- End cover of a twist-grip air valve. It also holds the grip's return spring and limits the grip's turn.
- Datum: the grip's axis; angles from the spring's rest direction.
- Grip sleeve: 25 mm outside, turns through the cover.
- Valve body: 90 mm outside. The cover stands on three spacers, clamped by M4 screws on a 38 mm radius.
- Strainer: 86 mm outside, 0.3 mm mesh, stands round the spacers. The cover closes its end and must keep grit from the valve's ports as well as the mesh does.
- Adjustment: the cover must turn by hand, so that the screws can stand anywhere from 44° to 66°, and 120° and 240° further.
- Stops: a 6 mm peg on the grip, radius 22.5 mm, rests at 120°. It may go 13° back and 22° forward. It meets the stop pins from 1 to 13.5 mm below the cover. Allow 5 N m of hand torque.
- Spring: needs a fixed 6 mm pin at 0°, between radius 26 and 34 mm.
- Along the axis: 14 mm from the spacers to the rubber grip, screw heads included.
- Outdoors; 40 a year.

Spring rest and stops must shift together when the valve is adjusted, so I put all three pins in the one piece that turns. The spring pin sits at 0° on a 30 mm radius. Two 6 mm pins touch when their centres are 15.3° apart at 22.5 mm, so the stop pins go to 91.7° and 157.3°.

Three slots, 4.5 mm wide and 22° long between centres, let the cover turn once the screws are slackened.

Under plain 12 mm washers the slots would let grit past the strainer: beside each washer up to 11 mm of slot would stay open, 4.5 mm wide. So I ask the valve's designer for one ring under the three screw heads instead, 1 mm thick, 90 mm outside and 68 mm inside, with three 4.5 mm holes on the 38 mm radius. It stays with the screws and covers the slots wherever the cover is set: they lie between radius 35.75 and 40.25 mm, the ring between 34 and 45 mm. The spring pin reaches out to 33 mm, so it clears the ring by 1 mm.

At 5 N m a stop pin takes 222 N. It presses on the edge of its hole with about 70 MPa in 6 mm of 6061-T6, far below yield. With ring and screw head the 6 mm plate takes 11 of the 14 mm.

The outline is laser-cut. The pin holes are reamed to 5.97 mm for a drive fit, and the plate needs no paint. The centre hole clears the sleeve by 0.3 mm all round, which keeps fingers out.

The model, in OpenSCAD:

```openscad
// Valve cover. Three screws clamp it on their spacers; slackened, they let it turn in its slots. A ring under their heads keeps grit out of the slots.

$fn = 192;

DOWEL_D = 6;
DOWEL_HOLE = 5.97;  // reamed, a drive fit
GRIP_BORE = 25;
VALVE_D = 90;
PORT_SCREW_R = 38;
PORT_SCREW_ANGLES = [90, 210, 330];
COVER_T = 6;
HOVER_TRIM = [24, 46];
// degrees from the peg's rest to the stops; the first also keeps a load from rising when its suction pad leaks too much
TWIST_UP = 13;
TWIST_DOWN = 22;
PEG_R = 22.5;
STOP_PEG_ANGLE = 120;
SPRING_ANCHOR_R = 30;
CLEAR_M4 = 4.5;
eps = 0.01;

function polar(r, degrees) = [r * cos(degrees), r * sin(degrees)];

PEG_TOUCH = 2 * asin(DOWEL_D / 2 / PEG_R);
COVER_PINS = [
    polar(SPRING_ANCHOR_R, 0),
    polar(PEG_R, STOP_PEG_ANGLE - TWIST_UP - PEG_TOUCH),
    polar(PEG_R, STOP_PEG_ANGLE + TWIST_DOWN + PEG_TOUCH)
];

least = HOVER_TRIM[0];
most = HOVER_TRIM[1];

// Slot of width w with round ends, centred on an arc of radius r
module slot_arc(r, start, end, w) {
    n = 48;
    step = (end - start) / n;
    polygon(concat(
        [for (i = [0:n]) polar(r + w / 2, start + i * step)],
        [for (i = [1:n - 1]) polar(r, end) + polar(w / 2, end + i * 180 / n)],
        [for (i = [0:n]) polar(r - w / 2, end - i * step)],
        [for (i = [1:n - 1]) polar(r, start) + polar(w / 2, start + 180 + i * 180 / n)]
    ));
}

module cover() {
    linear_extrude(COVER_T)
        difference() {
            circle(d = VALVE_D);
            circle(r = GRIP_BORE / 2 + 0.3);
            for (angle = PORT_SCREW_ANGLES)
                slot_arc(PORT_SCREW_R, angle - most, angle - least, CLEAR_M4);
            for (pin = COVER_PINS)
                translate(pin)
                    circle(d = DOWEL_HOLE);
        }
}

cover();
```
